A track-gauge trolley is lifted on and off the rails by hand, partly by this handle over its single far wheel. The wheel sits in a short tube. Datum: the middle of the tube's top face, x along the rail.

- Tube: aluminium 6061 with a 2.5 mm wall, 50 mm wide, 70 mm high, open at x = ±60 mm. Its ends need closing against grit.
- On top stands a block with a sheet cover, ±44 mm in x, up to z = 39.
- Two M5 cap screws, heads 8.5 mm across, hold the block at up to 8.5 mm from the middle in y. Their heads reach z = 44. They are tightened from above after this piece is in place.
- Load: 160 N, the whole trolley.
- Gloved hands; rain.
- 20 a year.

The handle and the two end caps can be one piece. A 62 × 3 mm strip of 5052 is bent twice into a hoop, and its legs close the tube's ends. The strip is 6 mm wider than the tube on each side, which leaves a ledge for the weld.

The grip's underside is 74 mm above the tube, so fingers have 30 mm over the screw heads. The legs reach 69 mm down the tube's ends.

A 32 mm hole in the middle of the grip lets a key down to both block screws. With a rubber grommet on its edge 28 mm stay open, and the heads reach only 12.8 mm from the middle.

The hole is also the weakest section. Lifting 160 N across 120 mm makes 4.8 Nm at most. The remaining 30 mm of strip have 45 mm³: 107 MPa, against a yield near 190. The bends have a 4.5 mm inside radius.

The hand lifts on the strip's cut edges. Left square, they would bite into the glove and the paint would lie thin on them, so they are broken by 0.3 mm before the handle is painted.

The part in FreeCAD (millimetres):

```python
"""Lift handle. Its legs close the ends of the wheel's tube. Here z = 0 is the grip's top, 77 mm above the tube's top face."""

import FreeCAD as App
import Part
from FreeCAD import Vector

BOGIE_HALF = 60
LIFT_T = 3
LIFT_WIDE = 62
LIFT_HOLE = 32
LIFT_LEG = 146
LIFT_BEND = 4.5
EDGE_BREAK = 0.3  # on the strip's cut edges, before painting
DOWN = Vector(0, 0, -1)


def block(half, top, r):
    """A block from the legs' feet up to top, with its two upper edges along y rounded."""
    box = Part.makeBox(2 * half, LIFT_WIDE, top - foot, Vector(-half, -LIFT_WIDE / 2, foot))
    edges = [e for e in box.Edges
             if abs(e.CenterOfMass.z - top) < 1e-4 and abs(e.CenterOfMass.y) < 1e-4]
    return box.makeFillet(r, edges)


half, foot = BOGIE_HALF + LIFT_T, -LIFT_LEG
handle = block(half, 0, LIFT_BEND + LIFT_T).cut(block(BOGIE_HALF, -LIFT_T, LIFT_BEND))
side_edges = [e for e in handle.Edges if abs(abs(e.CenterOfMass.y) - LIFT_WIDE / 2) < 1e-4]
handle = handle.makeChamfer(EDGE_BREAK, side_edges)
handle = handle.cut(Part.makeCylinder(LIFT_HOLE / 2, LIFT_T, Vector(0, 0, 0), DOWN))

result = handle
Part.show(result)
```
